Under each foot of a running robot, a layer is needed to soften landings of 1.53 kN on roads, wet or dry. Measured forward from the ankle axis, it lies between a flat aluminium foot plate that runs from -98 to 176 mm, 52 mm wide at the heel and 56 at the toe, and a 4 mm rubber tread from -90 to 150 mm; up to 12 mm of height is free between them, and 60 pieces are used a year.

Closed-cell foam sheet, 10 mm thick and cut by laser, soaks up hardly any water, needs no mould and can be replaced when it has packed down. It is bonded to the plate over its whole top, and to the tread below. With the longer tread asked for below flat on the road, a landing presses it with about 1,530 / 13,500 = 0.11 MPa.

The outline follows the plate's width and rounded corners but runs only from -95 to 166 mm. It thus steps back from the plate by 3 mm at the heel and 10 at the toe, while the tread steps back further at the heel. With a tread that ends at 150 mm, the foot can roll forward at push-off by only atan(4 / 16) = 14 degrees before the foam's front edge meets the road. That is too little: the robot's running gait rolls it by over 25 degrees, so bare foam would scrub on the road and wear. The tread's designer is therefore asked to lengthen it by 16 mm, to end with the foam at 166 mm; the next to touch is then the plate's front edge, at atan(14 / 10) = 54 degrees. Foam cut back to 150 mm would spare the longer tread, but the plate's edge would touch at atan(14 / 26) = 28 degrees, and sooner with the foam squeezed. How the foam wears and how much it rebounds is still to be tested.

The model, in build123d, holds only the foam, whose front end suits the longer tread:

```python
"""Midsole. X runs forward from the ankle axis, Z up from the foam's underside, where the tread is bonded."""

import math
from types import SimpleNamespace as Sizes
from build123d import *

FOOT = Sizes(heel=-98, toe=176, half=28, plate=5, foam=10, rubber=4, cheek=14, boss=12, rib_end=105)


def outline(points):
    """A face from corners (x, y) and rounded corners (x, y, radius)."""
    spans = []
    for before, p, after in zip([points[-1], *points], points, [*points[1:], points[0]]):
        here = Vector(*p[:2])
        u, v = (Vector(*before[:2]) - here).normalized(), (Vector(*after[:2]) - here).normalized()
        half, radius = math.radians(u.get_angle(v)) / 2, p[2] if len(p) > 2 else 0
        back = radius / math.tan(half)
        spans.append((here + u * back, here + (u + v).normalized() * (radius / math.sin(half) - radius), here + v * back) if radius else (here, None, here))
    return closed(spans)


def closed(spans):
    edges = []
    for (a, mid, b), following in zip(spans, [*spans[1:], spans[0]]):
        if mid is not None:
            edges.append(Edge.make_three_point_arc(a, mid, b))
        if (following[0] - b).length > 1e-6:
            edges.append(Edge.make_line(b, following[0]))
    face = Face(Wire(edges))
    return face if face.normal_at().Z > 0 else -face


def slab(sketch, axis, start, end, mode=Mode.ADD):
    """Extrudes sketches along an axis: (y, z) along X, (x, z) along Y, (x, y) along Z."""
    plane, way = {"X": (Plane.YZ, Vector(1, 0, 0)), "Y": (Plane.XZ, Vector(0, 1, 0)), "Z": (Plane.XY, Vector(0, 0, 1))}[axis]
    faces = [face for one in (sketch if isinstance(sketch, list) else [sketch]) for face in one.faces()]
    extrude([Pos(way * min(start, end)) * (plane * face) for face in faces], abs(end - start), dir=way, mode=mode)


def sole(heel, toe):
    return outline([(heel, -FOOT.half + 2, 16), (toe, -FOOT.half, 22), (toe, FOOT.half, 22), (heel, FOOT.half - 2, 16)])


with BuildPart() as part:
    slab(sole(FOOT.heel + 3, FOOT.toe - 10), "Z", 0, FOOT.foam)

result = part.part
```
